- Closes the rear end of a hollow spindle and drives an angle encoder from it, at up to 300 rpm.
- Distances run rearward from the spindle's end face.
- Spindle: 73 mm across, ground bore of 50 mm, 8 mm deep, six M4 threads on a 65 mm circle.
- Encoder: hollow shaft 45 mm long, bore 20 H7, its stop at 14 mm. An M20x1 nut, 8 mm thick, holds it from behind.
- A passage of at least 8 mm for air or wires runs through the middle.
- The encoder must run true and slide on by hand; its torque is negligible.
- Oil mist. 200 a year.

Running true decides the form: spigot, flange and encoder seat are one piece, turned from 42CrMo4 bar. The spigot is 49.97 mm for the spindle's 50 mm bore.

An 8 mm flange and a 6 mm collar put the stop at 14 mm. The collar is 25 mm across, a 2.5 mm shoulder for the hollow shaft. The seat is 19.98 mm, so it slides into the H7 bore with a few hundredths of play at most.

The end beyond the stop is 55 mm long: 45 for the encoder, the rest for the nut. The last 11 mm are for the M20x1 thread, behind a 2 mm run-out groove. The thread starts 1 mm inside the encoder, so the nut can pull tight.

The passage is 10 mm. At the groove, the thinnest place, 4.2 mm of wall remains.

The part in CadQuery (millimetres):

```python
"""Stub cap.

z = 0 is the spindle's end face and z points forward, into the spindle, so distances to the rear are negative.
"""

import cadquery as cq

CLEARANCE = {3: 3.4, 4: 4.5, 5: 5.5, 6: 6.6, 8: 9}
FIT = 0.03
EDGE = 0.5  # usual chamfer

SPIGOT_BORE = 50
TAIL_D = 73
CAP_T, CAP_SPIGOT_L = 8, 4
CAP_PCD = 65
CAP_SCREW = 4
COLLAR_D, COLLAR_L = 25, 6
STUB_D = 20
STUB_L = 55
STUB_THREAD_L = 11
STUB_RELIEF_D = 18.4
STUB_RELIEF_W = 2
STUB_JOURNAL = STUB_D - 0.02  # slides into the encoder's H7 bore, which clears the crest of the 6g thread
STUB_BORE = 10  # air or wires to the tool

cap = (
    cq.Workplane("XY")
    .circle(TAIL_D / 2)
    .extrude(-CAP_T)
    .faces("<Z").edges().chamfer(EDGE)
    .faces(">Z").edges().chamfer(0.3)
)

# collar and stub, towards the rear
cap = (
    cap.faces("<Z").workplane()
    .circle(COLLAR_D / 2)
    .extrude(COLLAR_L)
    .faces("<Z").edges().chamfer(EDGE)
    .faces("<Z").workplane()
    .circle(STUB_JOURNAL / 2)
    .extrude(STUB_L - STUB_THREAD_L - STUB_RELIEF_W)
    .faces("<Z").workplane()
    .circle(STUB_RELIEF_D / 2)
    .extrude(STUB_RELIEF_W)
    .faces("<Z").workplane()
    .circle(STUB_D / 2)
    .extrude(STUB_THREAD_L)
    .faces("<Z").edges().chamfer(0.8)
)

# screw holes, spigot and bore, from the front
cap = (
    cap.faces(">Z").workplane()
    .polarArray(CAP_PCD / 2, 0, 360, 6)
    .hole(CLEARANCE[CAP_SCREW], CAP_T)
    .faces(">Z").workplane()
    .circle((SPIGOT_BORE - FIT) / 2)
    .extrude(CAP_SPIGOT_L)
    .faces(">Z").edges().chamfer(EDGE)
    .faces(">Z").workplane()
    .hole(STUB_BORE)
)

result = cap
```
